The rear of a robot joint, with its circuit board and plugs, needs a cover that people will see and bump into. Datum: z along the joint axis, with the housing's side branch toward +x.

- Housing edge: Ø192 outside, Ø181 inside, cut by a plane through z = 76 on the axis that rises 15° toward +x.
- A foam gasket, 2 mm thick when squeezed, lies on that edge.
- Six M4 threaded posts end at z = 98.1, on radius 82, at 30° and every 60° on.
- Wires arch up to z = 101.
- It keeps out dust and water jets, and takes sideways knocks without shifting.
- Service staff remove it with one hand tool.
- The makers need 3000 a year.

At 3000 a year a mould pays, and PC-ABS is tough enough for knocks. The wall is 2.5 mm, with 1.5° of draft. The top lies at z = 114 on the axis, clear of the wires, slopes by 4° and has a 13 mm edge radius, kind to people who touch it.

The rim follows the housing's slanted edge, 2 mm above it for the gasket. A bead 1.5 mm proud runs round it.

Six wells lead down to the posts. Their floors bear on the posts directly, so tightening the screws sets the gasket's squeeze and doesn't bend the top. The wells have flared mouths, and their floors are flat, so screws with sealing heads can close the Ø4.5 holes.

Three ribs, 1.6 mm thick, reach 5 mm into the housing's bore with 0.4 mm of play, and guide the cover on. They don't take side knocks: the M4 screws have only 0.25 mm of play in their holes and touch first, and 20 N at the housing's edge, 5.5 mm below a rib's root of 1.8 × 2.4 mm, would bend it with 64 MPa, more than PC-ABS bears.

The screws' clamping takes the knocks instead. Tightened with 0.4 N m beyond the drag of its locking patch, each presses its floor down with 0.4 / (0.2 × 0.004) = 500 N. If half of that creeps away, friction still holds 6 × 250 × 0.2 = 300 N. A harder knock can shift the cover by 0.25 mm, until the screws stop it.

CAD program (build123d, mm):

```python
"""Large cap."""

import math
from dataclasses import dataclass
from build123d import *

GAP = 1  # between a housing and the link that turns on it
CLEAR = {2: 2.4, 2.5: 2.9, 3: 3.4, 4: 4.5, 5: 5.5, 6: 6.6, 8: 9.0, 10: 11.0}
SINK = {2.5: 5, 3: 6.2, 4: 8, 5: 9.5, 6: 11, 8: 14.5, 10: 18}  # counterbores


@dataclass(frozen=True)
class Size:
    """One size of joint. Its origin is where barrel and branch meet; z points to the cap, x along the branch."""

    name: str
    r: float  # barrel
    wall: float
    out: float  # origin to the mouth
    branch: float  # origin to the branch's end
    blend: float  # between barrel and branch
    band: tuple  # seam band: width, thickness
    socket_r: float  # takes the spigot of the next piece
    radial: tuple  # screws round a socket: count, thread, length
    pin: float  # clocking pin
    seam: float  # bore of the O-ring between a socket's end and a flare
    mouth: float  # flange that the gear seats on
    seal: tuple  # face seal: inner and outer radius
    rim: tuple  # cap's rim: height on the axis, slant
    crown: tuple  # cap's top: height on the axis, slant, edge radius
    posts: tuple  # standoffs and cap screws: count, first angle, radius, thread, lower and upper length
    gear: tuple  # frame size, outer ring radius and height, flexspline rim, output ring radius
    bolts: tuple  # screws of the gear's fixed side: thread, radius, length
    keep: tuple  # two screws that keep the gear on the motor carrier on the bench: thread, radius, length
    output: tuple  # screws of its output side: thread, radius, length
    cam: tuple  # wave generator's width, half diagonal of a roller, depth of the output's pilot
    motor: tuple  # outside, stack, length over windings, air gap diameter, rotor bore, bare rim, slots
    carrier: tuple  # barrel radius, front plate, shield thickness
    waist: tuple  # lightens the carrier: radius, and the land left at each end
    bearing: tuple  # of the rotor shaft: bore, outside, width
    tail: tuple  # bearing of the cable tube's rear end, in the rotor shaft
    lip: tuple  # grease seal: shaft, outside, width
    tube: tuple  # cable tube: outside, wall, the shaft's bore round it
    brake: tuple  # radius, height, N m
    lead: tuple  # hole for the motor leads: radius on the shield, diameter
    plugs: tuple  # board's sockets: hollow side, branch side and brake from the axis, the motor's as x and y
    data: tuple  # its sockets for the data pair: hollow side from the axis, branch side as x and y
    block: tuple  # heat block under the bridge: x from and to; y of the shelf's tip, the foot's two sides; its two screws
    reader: tuple  # carrier of the read heads: its foot's two radii; angles from its middle to dowels, screws and ends; the screws' length
    bundle: float  # harness through the hollow shaft
    rating: tuple  # the gear's limits for average and peak N m, degrees a second, the motor's lasting N m
    grams: tuple  # outer ring, output ring, rollers, flexspline, wave generator, stack, windings, rotor, brake

    depth = property(lambda s: s.band[0] + 2)  # of a socket
    seat_r = property(lambda s: s.r - s.band[1])  # under the band
    face_z = property(lambda s: -s.out - GAP)  # output face
    gear_z = property(lambda s: -s.out + s.mouth)
    flex_z = property(lambda s: s.gear_z + s.gear[2])
    carrier_z = property(lambda s: s.flex_z + s.gear[3])
    pitch_r = property(lambda s: s.gear[0] * 1.27)
    pilot_r = property(lambda s: round(s.pitch_r + 2.8))
    boss_z = property(lambda s: s.face_z + s.cam[2] - 0.5)  # end of the output flange's pilot
    cam_z = property(lambda s: s.face_z + s.cam[2] + 2)
    flex_r = property(lambda s: s.bolts[1] - s.bolts[0])  # inside of the flexspline's rim
    head = property(lambda s: (s.motor[2] - s.motor[1]) / 2)  # end winding
    stack_z = property(lambda s: s.carrier_z + s.carrier[1] + 1.5 + s.head)
    shield_z = property(lambda s: s.stack_z + s.motor[1] + s.head + 4)
    brake_z = property(lambda s: s.shield_z + s.carrier[2])
    ring_z = property(lambda s: s.brake_z + s.brake[1] + 1)
    board_z = property(lambda s: s.brake_z + s.posts[4])
    post_z = property(lambda s: s.board_z + BOARD_T + s.posts[5])
    board_r = property(lambda s: s.posts[2] + 5)
    race = property(lambda s: ring_thickness(s.bearing))
    shaft_end = property(lambda s: s.ring_z + RING_T)
    slow_z = property(lambda s: s.shaft_end + 1)  # the output's code ring
    tube_z = property(lambda s: (s.face_z - s.depth + 1.5, s.slow_z + RING_T + 0.5))
    tube_bore = property(lambda s: s.tube[0] - 2 * s.tube[1])


LARGE = Size(
    "Large", r=96, wall=5.5, out=121, branch=123, blend=10, band=(16, 3), socket_r=85, radial=(20, 6, 20), pin=4, seam=180,
    mouth=14, seal=(88.5, 92.5), rim=(76, 15), crown=(114, 4, 13), posts=(6, 30, 82, 4, 35, 40),
    gear=(40, 85, 30, 7, 67.5), bolts=(6, 79, 55), keep=(4, 79, 40), output=(8, 61, 25), cam=(16, 6, 4), motor=(115, 50, 63, 87, 72, 2.8, 24),
    carrier=(68, 14, 9), waist=(), bearing=(50, 65, 7), tail=(35, 44, 5), lip=(55, 68, 8), tube=(37, 3, 42), brake=(46, 24, 12), lead=(51, 10),
    plugs=(52, 60, 58, (-10, 50)), data=(30, (70, 18)), block=((1, 27), (31, 47, 76), ((14, 52), (14, 70))), reader=((47, 58), (13, 22, 28), 25),
    bundle=7, rating=(484, 738, 120, 8.2), grams=(1990, 1690, 150, 570, 700, 1390, 330, 690, 780))
BOARD_T = 1.6
CAP_WALL, CAP_BEAD, CAP_DRAFT = 2.5, (1.5, 4), 1.5
CAP_RIB, CAP_PLAY = (1.6, 2.2, 5), 0.4  # ribs that centre a cap: thick, wide and deep in the housing's bore; their play
GASKET_SET = 2
RING_T = 3


def turn(angle):
    return Rot(0, 0, angle)


def polar(r, angle, z=0):
    return (r * math.cos(math.radians(angle)), r * math.sin(math.radians(angle)), z)


FLIP = Rot(180, 0, 0)
UP = (Align.CENTER, Align.CENTER, Align.MIN)


def corners(points):
    """The points of an outline; a third number is a chamfer at that corner."""
    out = []
    for k, p in enumerate(points):
        if len(p) == 2:
            out.append(p)
            continue
        for q in (points[k - 1], points[(k + 1) % len(points)]):
            f = p[2] / math.dist(p[:2], q[:2])
            out.append((p[0] + (q[0] - p[0]) * f, p[1] + (q[1] - p[1]) * f))
    return out


def half_section(points):
    """A sketch of (radius, z) points, to revolve about Z."""
    with BuildSketch(Plane.XZ) as section:
        with BuildLine():
            Polyline(*corners(points), close=True)
        make_face()
    return section.sketch


def turned(points):
    with BuildPart() as part:
        revolve(half_section(points), Axis.Z)
    return part.part


def circle(count, r, z, first=0, under=False):
    return [Pos(polar(r, first + 360 * k / count, z)) * (FLIP if under else Location()) for k in range(count)]


def slanted(height, angle):
    """A place on the axis whose plane rises toward the branch."""
    return Pos(0, 0, height) * Rot(0, -angle, 0)


def cap_rim(s):
    return slanted(*s.rim) * Pos(0, 0, GASKET_SET)


def cap_body(s, inset=0):
    """The cap as a solid, or with inset the room in it; both run on below the rim."""
    radius = lambda z: s.r - inset - (z - s.rim[0]) * math.tan(math.radians(CAP_DRAFT))
    low, high = s.rim[0] - 40, s.crown[0] + 15
    with BuildPart() as body:
        with Locations((0, 0, low)):
            Cone(radius(low), radius(high), high - low, align=UP)
        split(bisect_by=Plane(slanted(*s.crown[:2])).offset(-inset), keep=Keep.BOTTOM)
        fillet(body.faces().filter_by(GeomType.PLANE).sort_by(Axis.Z)[-1].edges(), s.crown[2] - inset)
    return body.part


def post_places(s, z):
    count, first, r = s.posts[:3]
    return circle(count, r, z, first)


def cap_wells(s, floor, grow=0):
    """The wells for the cap screws' heads, with their flared mouths; grow: what is added round them."""
    size, wells = s.posts[3], []
    for place in post_places(s, s.post_z):
        crown = s.crown[0] + place.position.X * math.tan(math.radians(s.crown[1])) - s.post_z
        root, neck, flare = SINK[size] / 2 + 0.2 + grow, crown - 0.8 * size - grow / 2, size + 3
        r = root + 0.025 * neck
        wells.append(place * turned([(0, floor), (root, floor), (r, neck), (r + flare, neck + flare), (0, neck + flare)]))
    return wells


def cap_rib(s, angle):
    """It stands on the cap's wall, and its tip enters the housing's bore."""
    (thick, wide, deep), r = CAP_RIB, s.r - s.wall - CAP_PLAY
    rim = s.rim[0] + polar(r, angle)[0] * math.tan(math.radians(s.rim[1]))
    tip, root = rim - deep, rim + GASKET_SET + 3.5
    with BuildPart() as rib:
        with BuildSketch(Plane.XY.offset(tip)), Locations(turn(angle) * Pos(r - wide, 0)):
            Rectangle(20, thick, align=(Align.MIN, Align.CENTER))
        extrude(amount=s.crown[0] + 12 - tip, taper=-0.6)
        revolve(half_section([(r - 1.5, tip - 1), (r - 0.1, tip + 2.5), (r + 0.05, root), (r + 30, root), (r + 30, tip - 1)]), Axis.Z, mode=Mode.SUBTRACT)
        add(cap_body(s, CAP_WALL / 2), mode=Mode.INTERSECT)
    return rib.part


def ring_thickness(bearing):
    return round((bearing[1] - bearing[0]) * 0.16, 1)


s = LARGE

outside, ribs = cap_body(s), [cap_rib(s, angle) for angle in (0, 120, 240)]
bosses, wells = cap_wells(s, 0, 1.8), cap_wells(s, CAP_WALL)  # the bosses bear on the standoffs
with BuildPart() as bead:
    add(cap_body(s, -CAP_BEAD[0]))
    split(bisect_by=Plane(cap_rim(s)).offset(CAP_BEAD[1]), keep=Keep.BOTTOM)
    chamfer(bead.faces().filter_by(GeomType.PLANE).sort_by(Axis.Z)[-1].edges(), 1)
with BuildPart() as room:
    add(cap_body(s, CAP_WALL))
    add(bosses, mode=Mode.SUBTRACT)
with BuildPart() as cap:
    add([outside, bead.part])
    split(bisect_by=Plane(cap_rim(s)), keep=Keep.TOP)
    add(room.part, mode=Mode.SUBTRACT)
    add(ribs)
    add(wells, mode=Mode.SUBTRACT)
    with Locations(*post_places(s, s.post_z)):
        Cylinder(CLEAR[s.posts[3]] / 2, 3 * CAP_WALL, mode=Mode.SUBTRACT)

result = cap.part
```
